This part leads the fluid through an air-operated shut-off valve and carries its working parts. Heights are from the pipe's axis, distances from the upright valve axis that crosses it.

- A 316L flange neck, 23 mm outside and 18 mm bore, meets it 42 mm out on each side. M12 bolts are tightened behind the flanges.
- A seat ring with a 15 mm opening has an 18.04 mm spigot, 7.5 mm long. Its 21.4 mm collar rests at height 15.5.
- The disc, 21.5 mm across, works between heights 20.5 and 44. Disc and seat ring must come out upwards.
- A nipple, M27 x 1.5, lands on the top at height 75.5. Its gasket, 22 x 25.2 mm, lies at height 57, round a 21.9 mm pilot.
- Fluid enters below the seat; the direction must show outside.
- Water, steam and light oils: 16 bar, -5 to 160 °C, proof-tested at 24 bar.
- 2 m³/h of water for less than 1 bar.
- 5,000 a year.

The fluid has to rise through the seat, spread round the disc and drop to an outlet on the same axis. That takes a chamber 33 to 36 mm wide under a 22 mm throat, where a cutter cannot reach. So the body is investment cast in 316L, which also welds to the flange necks, then solution annealed and quenched.

The chamber wall is 2.8 mm, or 2.3 mm under the outside grooves. At 24 bar it sees 2.4 × 17.7 / 2.3 = 18 MPa. The weld ends are bored to 18 mm, so both sides of each seam have 2.5 mm of wall.

Behind the dividing wall the way narrows to about 150 mm². At 2 m³/h that gives 3.7 m/s, or 0.07 bar of velocity head; the whole loss is to be tested.

Seat bore, throat, gasket ledge and thread are machined from above. The 18 mm seat bore grips the spigot by 0.04 mm, and the 22 mm throat lets disc and seat ring pass. An arrow cast on a side pad shows the flow.

The model, in CadQuery:

```python
"""Body."""

import math

import cadquery as cq

EDGE, BREAK, CAST_STOCK = 0.5, 0.3, 0.8
COARSE = 1.5
STROKE = 8
LENGTH, PIPE_BORE, PIPE_D = 130, 18, 23
FLANGE_L = 23
BODY_END = LENGTH / 2 - FLANGE_L
RUN_D, END_AF, END_ROUND, END_FROM, END_TO = 22.5, 27, 30.5, 15, 31
BOWL_D, BOWL_Z, BELLY_D, BELLY_Z, KEEL_ANGLE, KEEL_R = 36.5, -8, 42, 49, 38, 14
NECK_D, NECK_Z, TOP_Z = 32, 55, 75.5
GROOVES, GROOVE_W, GROOVE_DEEP = [24.5 + 4.5 * i for i in range(4)], 1.4, 0.5
WITNESS_Z, WITNESS_W, WITNESS_DEEP = 18.5, 0.8, 0.15  # the fine line under the grooves
LABEL_W, LABEL_Z, LABEL_PROUD = 14, 16, 0.3
ARROW_L, ARROW_W, ARROW_Z = 10, 7, 36  # the flow arrow on the far pad
ORIFICE, BODY_WALL, DIVIDER_D, DECK_Z, WELL_Z, BORE_DEEP = 15, 2.8, 21.8, 15.5, -4, 23
CHUTE_D, CHUTE_X = 17, 17.5
THROAT_D, LEDGE_Z, NECK_THREAD, NECK_TAPPED, SEAT_BORE, SEAT_BORE_Z = 22, 57, 27, 16, 18, 4.5
SEAT_H = 5
DISC_Z = DECK_Z + SEAT_H + STROKE


def section(*corners, plane="XZ"):
    """An upright sketch through corners (r, z), or (r, z, fillet radius)."""
    points = [c[:2] for c in corners]
    sketch = cq.Sketch().polygon(points + points[:1])
    for r, z, radius in (c for c in corners if len(c) == 3):
        sketch = sketch.reset().vertices(cq.selectors.NearestToPointSelector((r, z, 0))).fillet(radius)
    return cq.Workplane(plane).placeSketch(sketch.reset())


def belly_r(z):
    return (BOWL_D + (BELLY_D - BOWL_D) * (z - BOWL_Z) / (BELLY_Z - BOWL_Z)) / 2


def keel(tip, radius):
    """The vee in which the bowl runs down on to the pipe."""
    reach = (TOP_Z + 1 - tip) / math.tan(math.radians(KEEL_ANGLE))
    return section((0, tip, radius), (reach, TOP_Z + 1), (-reach, TOP_Z + 1)).extrude(BELLY_D, both=True)


def body_outside():
    r = BELLY_D / 2 + LABEL_PROUD
    labels = (
        cq.Workplane("XZ")
        .center(0, BELLY_Z)
        .slot2D(2 * (BELLY_Z - LABEL_Z), LABEL_W, 90)
        .extrude(BELLY_D, both=True)
        .intersect(section((0, 0), (r, 0), (r, BELLY_Z - 1.5), (r - 2, BELLY_Z), (0, BELLY_Z)).revolve())
    )
    arrow = (
        cq.Workplane("XZ", origin=(0, r + EDGE, ARROW_Z))
        .polyline([(-ARROW_L / 2, -ARROW_W / 6), (0, -ARROW_W / 6), (0, -ARROW_W / 2), (ARROW_L / 2, 0),
                   (0, ARROW_W / 2), (0, ARROW_W / 6), (-ARROW_L / 2, ARROW_W / 6)])
        .close()
        .extrude(2)
    )
    labels = labels.union(arrow)

    ends = (
        cq.Workplane("YZ")
        .workplane(offset=END_FROM)
        .polygon(6, END_AF / math.cos(math.radians(30)))
        .extrude(BODY_END - END_FROM)
        .rotate((0, 0, 0), (1, 0, 0), 30)
        .intersect(
            section((END_FROM, 0), (END_FROM, END_AF / 2 - 1), (END_FROM + 2, END_ROUND / 2, 1), (END_TO - 3, END_ROUND / 2, 1),
                    (END_TO + 1, PIPE_D / 2, 1), (BODY_END, PIPE_D / 2), (BODY_END, 0)).revolve(360, (0, 0), (1, 0))
        )
    )

    lines = [(WITNESS_Z, WITNESS_W, WITNESS_DEEP), *((z, GROOVE_W, GROOVE_DEEP) for z in GROOVES)]
    grooves = [(belly_r(z) - deep * (side == 0), z + side * wide / 2) for z, wide, deep in lines for side in (-1, 0, 1)]
    body = (
        section((0, BOWL_Z), (BOWL_D / 2, BOWL_Z), *grooves, (BELLY_D / 2, BELLY_Z, 2), (NECK_D / 2, NECK_Z, 2),
                (NECK_D / 2, TOP_Z, 0.8), (0, TOP_Z), plane="YZ")
        .revolve()
        .intersect(keel(BOWL_Z, KEEL_R))
    )
    # the rim of the keel
    body = body.edges().filter(lambda e: e.Center().z < DECK_Z and e.geomType() != "LINE").fillet(4)

    run = cq.Workplane("XY").cylinder(2 * END_TO, RUN_D / 2).rotate((0, 0, 0), (0, 1, 0), -90)

    def on_run(edge):
        """Whether the edge is where the bowl meets the run."""
        p = edge.positionAt(0.5)
        return abs(p.x) < BELLY_D / 2 and abs(math.hypot(p.y, p.z) - RUN_D / 2) < 0.01

    body = body.union(run).edges().filter(on_run).fillet(2)
    return body.union(labels).union(ends).union(ends.mirror("YZ"))


def body_passages():
    """The cored way: inlet elbow, seat opening, chamber, and the chute behind the dividing wall down to the outlet"""
    r, top = ORIFICE / 2, BELLY_Z - 1.5
    throat, neck = THROAT_D / 2 - CAST_STOCK, (NECK_THREAD - COARSE) / 2 - CAST_STOCK
    c = CHUTE_D / 2
    chute = (
        section((0, -c), (c, -c, c - EDGE), (c, CHUTE_X + 3), (0, CHUTE_X + 3))
        .revolve()
        .rotate((0, 0, 0), (0, 1, 0), -45)
        .translate((CHUTE_X, 0, 0))
    )
    way = (
        section((0, WELL_Z), (belly_r(WELL_Z) - BODY_WALL, WELL_Z, 2), (belly_r(top) - BODY_WALL, top, 2), (throat, NECK_Z + EDGE),
                (throat, LEDGE_Z + CAST_STOCK), (neck, LEDGE_Z + CAST_STOCK), (neck, TOP_Z), (0, TOP_Z))
        .revolve()
        .rotate((0, 0, 0), (0, 0, 1), 180)
        .intersect(keel(WELL_Z, KEEL_R - BODY_WALL))
        .union(cq.Workplane("YZ").circle(r).extrude(BODY_END))
        .union(chute)
    )
    d = DIVIDER_D / 2
    deck = (
        cq.Workplane("XY")
        .workplane(offset=DECK_Z + EDGE)
        .moveTo(0, -d)
        .threePointArc((d, 0), (0, d))
        .lineTo(0, BELLY_D / 2)
        .lineTo(-BELLY_D, BELLY_D / 2)
        .lineTo(-BELLY_D, -BELLY_D / 2)
        .lineTo(0, -BELLY_D / 2)
        .close()
        .extrude(-2 * DECK_Z)
        .edges("|Z")
        .edges(cq.selectors.BoxSelector((-1, -d - 1, -TOP_Z), (1, d + 1, TOP_Z)))
        .fillet(1.5)
    )
    inlet = section((-BODY_END, 0), (-BODY_END, r), (r, r, r - EDGE), (r, 0)).revolve(360, (0, 0), (1, 0))
    opening = section((0, 0), (r - EDGE, 0), (r + EDGE, r + 1), (r + EDGE, DISC_Z), (0, DISC_Z)).revolve()
    return way.cut(deck).union(inlet).union(opening)


seat, throat, core, neck = SEAT_BORE / 2, THROAT_D / 2, (NECK_THREAD - COARSE) / 2, NECK_THREAD / 2
machined = section((0, SEAT_BORE_Z), (seat, SEAT_BORE_Z), (seat, DECK_Z - BREAK), (seat + BREAK, DECK_Z), (throat, DECK_Z),
                   (throat, LEDGE_Z - BREAK), (throat + BREAK, LEDGE_Z), (core, LEDGE_Z), (core, TOP_Z - NECK_TAPPED),
                   (neck, TOP_Z - NECK_TAPPED), (neck, TOP_Z), (0, TOP_Z)).revolve()
pipe_bore = cq.Workplane("YZ").workplane(offset=BODY_END - BORE_DEEP).circle(PIPE_BORE / 2).extrude(BORE_DEEP)

result = (
    body_outside()
    .cut(body_passages())
    .cut(machined)
    .cut(pipe_bore)
    .cut(pipe_bore.mirror("YZ"))
)
```
